4,000 a year, two in each motor. The same part serves two shafts in a small spring-driven gear train. The datum is the face where the wheel it carries meets its teeth.

- Shaft: steel, 2.0 mm, with a 2.03 mm knurl. The pinion must be fast on it.
- It carries a steel wheel, 0.8 mm thick with a 3.0 mm bore, which must turn with it.
- On one shaft it is driven by a 48-tooth wheel at 14 mm centres, 1.85 to 3.05 mm from the datum.
- On the other it is driven by a 36-tooth wheel at 11 mm centres, 1.35 to 2.15 mm from the datum.
- Both driving wheels: module 0.5, 20°, profile shift −0.3, steel.
- Worst tooth load: 42 N. Speed: up to about 430 rpm, lightly oiled.

Both centre distances give 8 teeth at module 0.5. A shift of +0.3 matches the wheels and thickens the tooth roots. It also lifts the root circle to 3.05 mm diameter, which leaves 0.5 mm of wall over the 2 mm bore; unshifted, it would be under 0.4 mm.

The teeth are 3.5 mm wide, so they cover both meshing positions and one part does both jobs.

The carried wheel is pressed on a seat of 3.03 mm, knurled and 1.5 mm long. The seat is just smaller than the root circle, so the hob can run out over it without cutting it.

Free-cutting brass runs well against steel wheels and presses onto a knurled steel shaft without splitting. The part is turned from bar, reamed, parted off and hobbed.

CAD program (build123d, mm):

```python
"""Pinion."""

import math
from build123d import *

KNURLED = 0.03
MODULE, SHIFT, BACKLASH = 0.5, 0.3, 0.05
PINION_TEETH = 8
PINION_W, PINION_SEAT = 3.5, (3, 1.5)
SHAFT_D = 2
ON_BASE = (Align.CENTER, Align.CENTER, Align.MIN)


def polar(r, angle):
    return r * math.cos(math.radians(angle)), r * math.sin(math.radians(angle))


def gear_sketch(teeth, shift):
    """Involute teeth of 20 degrees, the first on +x."""
    pressure = math.radians(20)
    pitch_r = MODULE * teeth / 2
    base, root, tip = pitch_r * math.cos(pressure), pitch_r - MODULE * (1.25 - shift), pitch_r + MODULE * (1 + shift)

    def half(r):
        lean = math.acos(min(base / r, 1))
        thick = MODULE * (math.pi / 2 + 2 * shift * math.tan(pressure)) - BACKLASH
        return math.degrees(thick / 2 / pitch_r + math.tan(pressure) - pressure - math.tan(lean) + lean)

    start = max(base, root)
    radii = (start, (start + tip) / 2, tip)
    with BuildSketch() as sketch:
        with BuildLine():
            for k in range(teeth):
                middle = 360 * k / teeth
                for way in (-1, 1):
                    ThreePointArc(*[polar(r, middle + way * half(r)) for r in radii])
                    if start > root:
                        Line(*[polar(r, middle + way * half(r)) for r in (root, start)])
                CenterArc((0, 0), tip, middle - half(tip), 2 * half(tip))
                CenterArc((0, 0), root, middle + half(root), 360 / teeth - 2 * half(root))
        make_face()
    return sketch.sketch


with BuildPart() as pinion:
    extrude(gear_sketch(PINION_TEETH, SHIFT), -PINION_W)
    Cylinder((PINION_SEAT[0] + KNURLED) / 2, PINION_SEAT[1], align=ON_BASE)
    chamfer(pinion.edges().sort_by(Axis.Z)[-1], 0.2)
    Cylinder(SHAFT_D / 2, 2 * PINION_W, mode=Mode.SUBTRACT)

result = pinion.part
```
